We need the buffer that ends a robot carriage's travel, one at each end of a size 15 profile rail. It sits on the face of a metal stop, 24 mm wide and 26 mm high, centred on the rail and measured up from the rail's seat.

What hits it is the end of a rail carriage: 33 mm wide, from 4.3 to 27.4 mm above the seat, with an opening for the rail, which is 15 mm wide and 15 mm high. The parallel rail has no buffer, so one piece takes everything: 12.6 kg at 400 mm/s, with the motor still pushing at up to 125 N. Count on 1.3 J.

Up to 6 mm of length is free; the stop will be set to suit. Expect rail grease and room temperature. Yearly need: 200.

The pad must soak up 1.3 J in a few millimetres. If it gives by 2 mm, the mean force is 1.3 / 0.002 = 650 N.

Nitrile rubber suits this, as rail grease doesn't swell it much. The pad is 4 mm thick and covers the stop's whole face, 24 x 26 mm.

The height matters most. The carriage's end is open where the rail runs through, so a pad only as high as the rail would meet about 105 mm², in two strips beside it. At 26 mm the pad also meets the solid part above the rail, about 365 mm² in all. The mean pressure is then 650 / 365 = 1.8 MPa. A drop test should confirm that the rubber doesn't bottom out.

The outline is a plain rectangle with 1 mm corners, cut by laser from 4 mm sheet. It has no holes, so the full face works, and it is bonded to the stop.

CAD program (CadQuery, mm):

```python
"""X pad."""

import cadquery as cq

# The pad's six faces
x0, x1, y0, y1, z0, z1 = 0, 4, -12, 12, 0, 26

result = (
    cq.Workplane("XY")
    .box(x1 - x0, y1 - y0, z1 - z0, centered=False)
    .translate((x0, y0, z0))
    .edges("|X")
    .fillet(1)
)
```
